Behind three mains sockets at 42.5 mm pitch, this part guides the shutters and supports the live rails. Depths run from the strip's front. Each shutter is 24.4 mm wide, 5.6 mm long and 5.7 mm high. It has a 3 mm axle 11.2 mm long and slides 5.7 mm at 45 degrees to the strip against a 3 mm spring, 11 mm long when shut. One pin alone tilts it, and it must then be blocked. Earth metal ends 20.2 mm deep. Two 7 mm rails lie 39.3 mm deep, 6.7 mm off centre, with 11 mm wide contacts at every pin. Four 4.6 mm bosses come through from the front, and a cover clamps the back at 28.2 mm. Channel ridges, 17 mm off centre, end 24.7 mm deep and can take a plug's 54 N pull. A seam at one end may gape 1.35 mm. 150,000 a year.

It touches live metal, so it is moulded in polycarbonate V0. A 1.2 mm plate separates the shutters from the rails.

Each pocket is 25.8 mm wide. A 3.3 mm guide holds the axle, so the shutter yaws only about 1.5 degrees (0.3 over 11.2 mm). The guide carries the shutter 0.9 mm off the pocket's floor. When one pin tilts it beyond 4.2 degrees (0.9 over 12.2 mm), its edge drops into the pin window. There it meets the window's far edge after 0.5 mm of travel.

Behind the plate, 11.1 mm blades support the rails on both sides of each contact. Pegs of 1.2 mm on the middle blades place them.

Runners 2 mm high lie behind the channel's ridges with 0.3 mm of play and take the pull. The plate is shifted 5 mm towards one end, so it laps behind the seam and stops a poked wire.

CAD program (FreeCAD, mm):

```python
"""Shutter tray. It lies between a block and its rear cover, and keeps the earth rail apart from the live ones."""

import math

import FreeCAD as App
import Part
from FreeCAD import Vector

SIDE, WALL = 44.4, 1.2
PORT_Y = 19
SHELF_Z = 19.7
BLOCK = 128
PLAY = 0.15
SLIDE_PLAY = 0.3
DRAFT = 0.5
BODY_W = SIDE - 2 * (WALL + PLAY)
HOOK_Z = SIDE - SHELF_Z + SLIDE_PLAY
PITCH, TURN = 42.5, 135
WELLS = (-PITCH, 0, PITCH)
PIN_PITCH = 19
CUP_Z = 18.8
BOSS_D = 4.6
BOSS_Y = 14.5
BOSS_SHIFT = 11
BOSSES = [place for x in (-PITCH, PITCH) for place in ((x, -BOSS_Y), (x + BOSS_SHIFT, BOSS_Y))]
PIN_OFF = PIN_PITCH / 2 * 0.5**0.5
CLIP_T = 0.6
EARTH_T = 0.8
RAIL_T = 0.8
RAIL_W = 7
RAIL_Z = 39.3
RAIL_PEG = 1.2
EARTH_Z = CUP_Z + CLIP_T
THIN = 1.2
HEEL_X = -2.7
TOE_X = 2.9
SHUTTER_W = 24.4
STROKE = 5.7
RAMP_W = 6
AXLE_D = 3
TAIL_X = -4.7
NOSE_X = 6.5
SPRING_L = 11
POCKET_W, TOOTH_GAP, ROCK_GAP = SHUTTER_W + 1.4, 0.5, 0.9  # it catches beyond 4.2 degrees of rock; one pin rocks it 7.5
TRAY_Z, SHUTTER_Z = EARTH_Z + EARTH_T, 26.1
POCKET_Z, SPRING_Z = SHUTTER_Z + ROCK_GAP, SHUTTER_Z - AXLE_D / 2
TRAY_BACK = POCKET_Z + THIN
TRAY_L, TRAY_W, TRAY_LAP = BLOCK - 0.4, BODY_W - 1, 5


def wells(body):
    """A copy of the body in each socket of a block."""
    turned = body.rotated(Vector(0, 0, 0), Vector(0, 0, 1), TURN)
    return [turned.translated(Vector(x, 0, 0)) for x in WELLS]


def make_pocket(wall):
    """The plan of the room in which a shutter slides."""
    left = HEEL_X - PLAY - wall
    length = TOE_X + STROKE - HEEL_X + PLAY + 2 * wall
    return left, length, POCKET_W + 2 * wall, wall + 0.3


def make_guide(wall):
    """The plan of the channel for a shutter's axle and spring."""
    left = TAIL_X - wall
    length = NOSE_X + SPRING_L - TAIL_X + 2 * wall
    return left, length, AXLE_D + 2 * (PLAY + wall), 0


def make_drafted(plan, z, height):
    """A body on a plan (left, length, width, corner radius) at depth z, which narrows along its height."""
    left, length, width, radius = plan
    right, half = left + length, width / 2
    rise = abs(height)
    inset = rise * slope
    body = Part.makeWedge(
        left, 0, -half, inset - half, left + inset,
        right, rise, half, half - inset, right - inset,
    )
    body = body.rotated(Vector(0, 0, 0), Vector(1, 0, 0), 90)
    if radius:
        x1, x2, y = left + radius, right - radius, half - radius
        square = Part.makeBox(2 * radius, 2 * radius, rise)
        cone = Part.makeCone(radius, radius - inset, rise, Vector(0, 0, 0), Vector(0, 0, 1), 90)
        for i, centre in enumerate((Vector(x2, y, 0), Vector(x1, y, 0), Vector(x1, -y, 0), Vector(x2, -y, 0))):
            corner, rounded = (
                shape.rotated(Vector(0, 0, 0), Vector(0, 0, 1), 90 * i).translated(centre) for shape in (square, cone)
            )
            body = body.cut(corner).fuse(rounded)
        body = body.removeSplitter()
    if height < 0:
        body = body.rotated(Vector(0, 0, 0), Vector(1, 0, 0), 180)
    return body.translated(Vector(0, 0, z))


wall = THIN + 0.1
slope = math.tan(math.radians(DRAFT))

# it laps behind the face's seam, which would lead a wire to the rails
tray = Part.makeBox(TRAY_L, TRAY_W, THIN, Vector(-TRAY_LAP - TRAY_L / 2, -TRAY_W / 2, POCKET_Z))
tray = tray.cut([Part.makeCylinder(BOSS_D / 2 + 0.05, THIN, Vector(x, y, POCKET_Z)) for x, y in BOSSES])

# runners, which take a plug's pull to the channel's ridges
runners = []
r = 1.4 / 2
end = (TRAY_L - 4) / 2 - r
for y in (-PORT_Y, PORT_Y):
    a, b = Vector(-end, -r, 0), Vector(end, -r, 0)
    c, d = Vector(end, r, 0), Vector(-end, r, 0)
    outline = Part.Wire(
        [
            Part.LineSegment(a, b).toShape(),
            Part.Arc(b, Vector(end + r, 0, 0), c).toShape(),
            Part.LineSegment(c, d).toShape(),
            Part.Arc(d, Vector(-end - r, 0, 0), a).toShape(),
        ]
    )
    runner = Part.Face(outline).extrude(Vector(0, 0, HOOK_Z - POCKET_Z))
    runners.append(runner.translated(Vector(-TRAY_LAP, y, POCKET_Z)))
tray = tray.fuse(runners)

# pocket and guide walls, then the room inside the pocket, which widens towards its mouth
for plan in (make_pocket(wall), make_guide(wall)):
    tray = tray.fuse(wells(make_drafted(plan, POCKET_Z, TRAY_Z - POCKET_Z)))
depth = POCKET_Z - TRAY_Z
tray = tray.cut(wells(make_drafted(make_pocket(depth * slope), TRAY_Z, depth)))

# the guide runs on through the pocket, just higher than the axle's middle
tray = tray.fuse(wells(make_drafted(make_guide(THIN), POCKET_Z, SPRING_Z - 0.3 - POCKET_Z)))
depth = SHUTTER_Z - TRAY_Z
tray = tray.cut(wells(make_drafted(make_guide(depth * slope), TRAY_Z, depth)))

# windows for the pins; the far edge of each is the tooth for a rocked shutter
window_l = TOE_X + TOOTH_GAP - HEEL_X + PLAY
window_y = (POCKET_W - RAMP_W - 1) / 2
for y in (-window_y, window_y):
    window = Part.makeBox(window_l, RAMP_W + 1, THIN, Vector(HEEL_X - PLAY, y - (RAMP_W + 1) / 2, POCKET_Z))
    window = window.makeFillet(0.3, [edge for edge in window.Edges if edge.BoundBox.ZLength > THIN / 2])
    tray = tray.cut(wells(window))

# blades support the rails on both sides of each contact
blade = make_drafted((-1.5 / 2, 1.5, RAIL_W - 1, 0), TRAY_BACK, RAIL_Z - TRAY_BACK)
blades = [
    blade.translated(Vector(x + s * PIN_OFF + t * PIN_OFF, s * PIN_OFF, 0))
    for x in WELLS
    for s in (-1, 1)
    for t in (-1, 1)
]
tray = tray.fuse(blades)

# pegs on the middle blades place the rails
pegs = [Part.makeCylinder(RAIL_PEG / 2, RAIL_T - 0.1, Vector(0, y, RAIL_Z)) for y in (-PIN_OFF, PIN_OFF)]
tray = tray.fuse(pegs)

result = tray.removeSplitter()
Part.show(result)
```
